We need a panel that closes the space inside a pool robot's rubber track, between its two wheels, and keeps pebbles and fingers out.

Datum: midway between the axles; u along the robot, v up, w outward.
- Chassis wall: w −3.9 to −0.5. It has two windows, at u 58.55 to 61.25 and the same at −u, each 12.6 high about v = 0.
- Four chassis posts at u ±38, v ±28 end at w 29. Their bores are 6.4 at the mouth and narrow by 0.6° a side.
- Wheels turn about u ±140. Their flanges, up to w 16, are 59.5 in radius; their teeth reach 59 up to w 46; from there to w 56 their bare rims are 54.
- The track's inner face comes as near as v ±57, from w 17 to 58. Its teeth reach 4.4 further in, up to w 46.

The track's edge, not the panel, must rub along pool walls. Only water and a hand's push load the panel. Chlorinated water and sun. 120,000 a year.

The panel has to fill a gap among moving parts and hold on to posts and windows that already exist. PP suits it: it stands pool water and bends without cracking, which snap hooks need. It must be a grade stabilised against sunlight, as plain PP turns brittle in the sun. It is injection moulded as a shell with 2.2 mm walls.

The rim starts at w 47, 1 mm outside the track's teeth, and stays 1 mm inside the belt. Its ends are hollowed to radius 55 round the wheels, which leaves 1 mm beside their bare rims. Radius 60 would let the wheels' flanges past, but leave 6 mm: a finger stays out, yet pebbles of 5 mm get in between the wheels' teeth. At 55 those teeth lie behind the panel's ends, so it goes on after the wheels and has to come off before them, its hooks pressed free from inside the chassis. The ends reach to u ±125; beyond, the track's teeth mesh with the wheels' and leave less than 3 mm. The face is slightly bowed and peaks at w 56.5, so the track's edge at 58 touches a wall first.

Four spigots, 6.2 mm at the root and 6 mm long, find the posts and set the position. Two hooks pass the windows and catch by 0.75 mm. A rib stiffens each hook near the face and leaves about 30 mm free to bend. Draft thickens the hook to 3.1 mm there, so the strain is 1.5 × 3.1 × 0.75 / 30² = 0.4 %. The notches behind the barbs need two slides.

CAD program (FreeCAD, mm):

```python
"""Track panel. Pushed on from outside, after the wheels: four spigots find the chassis' posts, and two hooks snap into its wall."""

import math
import FreeCAD as App
import Part
from FreeCAD import Vector

DRAFT = 0.6  # degrees, on every wall along a pull
LEAN = math.tan(math.radians(DRAFT))
FAR = 400  # beyond the product
AXLE_Y, AXLE_Z, WHEEL_X = 140, 63, 131
TRACK_FROM = 17
BELT_INSIDE = 57
BELT_TOOTH_WIDTH = 29
RIM_RADIUS = 54  # of the wheels, outside their teeth
PANEL_FACE_X = 187.5
PANEL_POSTS, PANEL_SEAT_X, PANEL_SPIGOT = [(y, z) for y in (-38, 38) for z in (-28, 28)], 160, 6  # about the panel's middle
PANEL_HOOK_Y, PANEL_HOOK, PANEL_BARB = 62, (2.4, 12), 0.8
CHASSIS_X = 130.5
FLOOR_Z = 20


def prism(points, direction):
    """A prism from the polygon through points."""
    return Part.Face(Part.makePolygon(points + points[:1])).extrude(direction)


def mirrored(*corners):
    """The corners of a symmetric outline, from those of its right half."""
    return [*corners, *((-u, v) for u, v in reversed(corners))]


def post(d, root, tip, draft=DRAFT):
    """A round boss or hole along z: diameter d at its root, drafted toward its tip."""
    top = d / 2 - (tip - root) * math.tan(math.radians(draft))
    return Part.makeCone(d / 2, top, tip - root, Vector(0, 0, root))


def along(corners, y0=-FAR, y1=FAR):
    """A prism along y through corners (x, z)."""
    return prism([Vector(x, y0, z) for x, z in corners], Vector(0, y1 - y0, 0))


def rib(corners, thick, root):
    """A plate in the xz plane through corners (x, z): thick at the height root, drafted away from it."""
    low, high = min(z for x, z in corners) - 1, max(z for x, z in corners) + 1
    wedge = mirrored(*((thick / 2 - abs(z - root) * LEAN, z) for z in (low, high)))
    return along(corners, -thick, thick).common(prism([Vector(-FAR, y, z) for y, z in wedge], Vector(2 * FAR, 0, 0)))


def panel_form(depth=0):
    """The track panel's outside, or a face that lies depth under it."""
    edge, face, half = TRACK_FROM + BELT_TOOTH_WIDTH + 1, PANEL_FACE_X - WHEEL_X - depth, BELT_INSIDE - 1 - depth
    a, b = Vector(-AXLE_Y, -half + 0.1, face - 4), Vector(-AXLE_Y, -half, edge)
    c, d = Vector(-AXLE_Y, half, edge), Vector(-AXLE_Y, half - 0.1, face - 4)
    profile = Part.Wire([
        Part.LineSegment(a, b).toShape(),
        Part.LineSegment(b, c).toShape(),
        Part.LineSegment(c, d).toShape(),
        Part.Arc(d, Vector(-AXLE_Y, 0, face), a).toShape(),
    ])
    form = Part.Face(profile).extrude(Vector(2 * AXLE_Y, 0, 0))
    end = AXLE_Y - 15 - depth  # beyond, the track's teeth mesh with the wheels'
    form = form.common(along(mirrored((end, edge - 1), (end - 14 * LEAN, edge + 13))))
    r = RIM_RADIUS + 1 + depth  # keeps pebbles out; the wheels' teeth end behind the panel's edge
    bend = edge + 3 - depth * 0.4
    for x in (-AXLE_Y, AXLE_Y):
        form = form.cut(Part.makeCone(r, r + 0.2, bend - (edge - 1), Vector(x, 0, edge - 1)))
        form = form.cut(Part.makeCone(r + 0.2, r + 14, 10, Vector(x, 0, bend)))
    return form.removeSplitter()


def tub_wall_x(z):
    """The inner face of the tub's side wall."""
    return CHASSIS_X - 3.81 + (z - FLOOR_Z) * LEAN


PANEL_CATCH = tub_wall_x(AXLE_Z - PANEL_HOOK[1] / 2) - WHEEL_X - 0.05


def hook_notch(reach=10):
    """In the panel's hook on +x: the tub's wall drops into it."""
    top, back = CHASSIS_X - WHEEL_X + 0.2, PANEL_HOOK_Y - PANEL_BARB
    return along([(back, PANEL_CATCH), (back + reach, PANEL_CATCH - reach * LEAN), (back + reach, top + reach * LEAN), (back, top)], -10, 10)


seat, face = PANEL_SEAT_X - WHEEL_X, PANEL_FACE_X - WHEEL_X
(thick, width), x, tip = PANEL_HOOK, PANEL_HOOK_Y, PANEL_CATCH - 4
panel = panel_form().cut(panel_form(2.2))

spigot = post(PANEL_SPIGOT + 2, seat, face, -DRAFT).multiFuse([
    Part.makeCone(PANEL_SPIGOT / 2 - 0.5, PANEL_SPIGOT / 2, 1, Vector(0, 0, seat - 6)),
    Part.makeCone(PANEL_SPIGOT / 2, PANEL_SPIGOT / 2 + 0.1, 5, Vector(0, 0, seat - 5)),
])
more = (face - tip) * LEAN
hook = rib([(x - thick, tip), (x - 1.4, tip), (x, tip + 3), (x + more, face), (x - thick - more, face)], width + 2 * more, face)
hook = hook.fuse(rib([(x - 1, seat - 8), (x - 1, face), (x - 14, face)], 1.8, face))  # leaves the hook its lower half to spring

behind = [spigot.translated(Vector(px, py, 0)) for px, py in PANEL_POSTS]
behind += [hook.rotated(Vector(0, 0, 0), Vector(0, 0, 1), angle) for angle in (0, 180)]
room = panel_form(1.1).fuse(Part.makeBox(2 * FAR, 2 * FAR, FAR + face - 6, Vector(-FAR, -FAR, -FAR)))
panel = panel.multiFuse([shape.common(room) for shape in behind]).removeSplitter()

for px, py in PANEL_POSTS:
    panel = panel.cut(post(3.4, seat - 6, face - 3.6).translated(Vector(px, py, 0)))
for angle in (0, 180):
    panel = panel.cut(hook_notch().rotated(Vector(0, 0, 0), Vector(0, 0, 1), angle))

result = panel.removeSplitter()
Part.show(result)
```
